A leg joint is set by hand and must then hold at any whole degree. This pin is both its axle and its lock. Positions run along the hinge axis from the middle of the lug, in mm.

- Lug: a plain bearing, bore 13.975, from −15.5 to 2.5; then 40 internal teeth up to 15.
- Fork, near barrel: 45 internal teeth from 15.5 to 42, open at the end.
- Fork, far barrel: a 14 bore from −15.5 to −33, then a 9 hole for an M8 × 25 screw whose head seats at −37.6.
- All teeth: module 0.5, pressure angle 20°.
- Locked, the pin carries 440 N m from lug to fork. Pushed 13.5 toward the open end, it must free both sets of teeth and still carry the lug.
- Eight a year.

Steps of 360/40 = 9° and 360/45 = 8° combine to one degree, so the pin needs a matching ring for each set of teeth. Both are 12 mm long: the 40-tooth ring from 2.5 to 14.5, the 45-tooth ring from 29.5 to 41.5. Pushed out 13.5 mm, each stands 1 mm clear of its teeth, and the plain 13.93 mm shank still runs in the bearing.

At 440 N m the smaller ring's flanks bear 440,000 / (10 × 40 × 1 × 11) = 100 MPa. The neck between the rings carries the whole torque. At 18.5 mm it sees 16 × 440,000 / (π × 18.5³) = 354 MPa in shear, which calls for hardened 420 stainless. The neck lies below the tooth roots, so a hob can run out past both rings.

I turn the blank, hob both rings in one holding to keep them aligned, harden, then grind the shank and shoulder. An M8 thread, 22 deep, takes the retaining screw.

The model, in CadQuery:

```python
"""Knuckle pin."""

import math
import cadquery as cq

TAP_DRILL = {4: 3.3, 5: 4.2, 6: 5, 8: 6.8, 10: 8.5}
PITCH = {4: 0.7, 5: 0.8, 6: 1, 8: 1.25, 10: 1.5}
DRILL_POINT = 0.3  # a 118 degree point, over the diameter
LEAD_IN = 0.5
PIN_PLAY = 0.07
PIN_ROOT = 0.4
PIN_GAP = 1
BARREL_R = 15
BARREL_IN = 15.5
BARREL_END = 42
LUG_HALF = 15
BARREL_PILOT = 17.5
TOOTH_MODULE, TOOTH_ANGLE, BACKLASH, LUG_TEETH, BARREL_TEETH, HOB_RUNOUT = 0.5, 20, 0.04, 40, 45, 2
LOCK_D = 14
LOCK_NECK_D = 18.5
LOCK_RING = 12
LOCK_SCREW = 8
LOCK_THREAD = 22
LOCK_SHOULDER = LUG_HALF - LEAD_IN - LOCK_RING


def turned(*points):
    """A solid of revolution about z through (radius, z) points."""
    return cq.Workplane("XZ").polyline(points).close().revolve(360, (0, 0, 0), (0, 1, 0))


def tapped(size, deep, spare=3):
    """A blind thread down from z = 0, with the tap drill's hole beneath it."""
    r, floor = TAP_DRILL[size] / 2, deep + spare * PITCH[size]
    return turned((0, 2), (size / 2, 2), (size / 2, -deep), (r, -deep), (r, -floor), (0, -floor - 2 * r * DRILL_POINT))


def tipped(radius, angle):
    return radius * math.cos(angle), radius * math.sin(angle)


def tooth_radius(teeth, modules):
    """So many modules outside the pitch circle."""
    return TOOTH_MODULE * (teeth / 2 + modules)


def tooth_flanks(teeth):
    """Three points on each flank, anticlockwise round a pin's ring of teeth."""
    pitch = tooth_radius(teeth, 0)
    radii = [tooth_radius(teeth, modules) for modules in (-1.25, 0, 1)]

    def involute(radius):
        angle = math.acos(min(pitch * math.cos(math.radians(TOOTH_ANGLE)) / radius, 1))
        return math.tan(angle) - angle

    half = (math.pi * TOOTH_MODULE / 2 - BACKLASH) / (2 * pitch) + involute(pitch)
    return [[tipped(r, 2 * math.pi * k / teeth + way * (half - involute(r))) for r in radii[::-way]] for k in range(teeth) for way in (-1, 1)]


def tooth_gaps(teeth, start, end):
    """What the hob takes out round a ring of teeth along z."""
    flanks = tooth_flanks(teeth)
    gaps = cq.Workplane("XY", origin=(0, 0, start)).circle(BARREL_R).moveTo(*flanks[0][0])
    for flank, following in zip(flanks, flanks[1:] + flanks[:1]):
        gaps = gaps.threePointArc(flank[1], flank[2]).lineTo(*following[0])
    return gaps.close().extrude(end - start)


LOCK_ENDS = (PIN_GAP - BARREL_IN - BARREL_PILOT, BARREL_END - LEAD_IN)
LOCK_RINGS = ((LUG_TEETH, LOCK_SHOULDER, LOCK_SHOULDER + LOCK_RING), (BARREL_TEETH, LOCK_ENDS[1] - LOCK_RING, LOCK_ENDS[1]))


def lock_outline():
    """The knuckle pin before its teeth are cut, from the small end up: shank, the lug's ring, neck, the barrel's ring."""
    r, neck = (LOCK_D - PIN_PLAY) / 2, LOCK_NECK_D / 2
    small, big = ([(tooth_radius(teeth, 1) - less, z) for less, z in ((LEAD_IN, start), (0, start + LEAD_IN), (0, end - LEAD_IN), (LEAD_IN, end))]
                  for teeth, start, end in LOCK_RINGS)
    return [(r - LEAD_IN, LOCK_ENDS[0]), (r, LOCK_ENDS[0] + LEAD_IN), (r, LOCK_SHOULDER), *small,
            (neck, small[-1][1] + 2 * (small[-1][0] - neck)), (neck, big[0][1] - 2 * (big[0][0] - neck)), *big]


def make_knuckle_pin():
    """z = 0 is the middle of the lug."""
    foot = (0, LOCK_ENDS[0])
    half = (
        cq.Sketch()
        .polygon([foot, *lock_outline(), (0, LOCK_ENDS[1]), foot])
        .vertices(cq.selectors.NearestToPointSelector((LOCK_D / 2, LOCK_SHOULDER, 0)))
        .fillet(PIN_ROOT)
        .reset()
    )
    pin = cq.Workplane("XZ").placeSketch(half).revolve(360, (0, 0, 0), (0, 1, 0))
    for teeth, start, end in LOCK_RINGS:
        pin = pin.cut(tooth_gaps(teeth, start - HOB_RUNOUT, end + HOB_RUNOUT))
    thread = tapped(LOCK_SCREW, LOCK_THREAD).rotate((0, 0, 0), (1, 0, 0), 180)
    return pin.cut(thread.translate((0, 0, LOCK_ENDS[0])))


result = make_knuckle_pin()
```
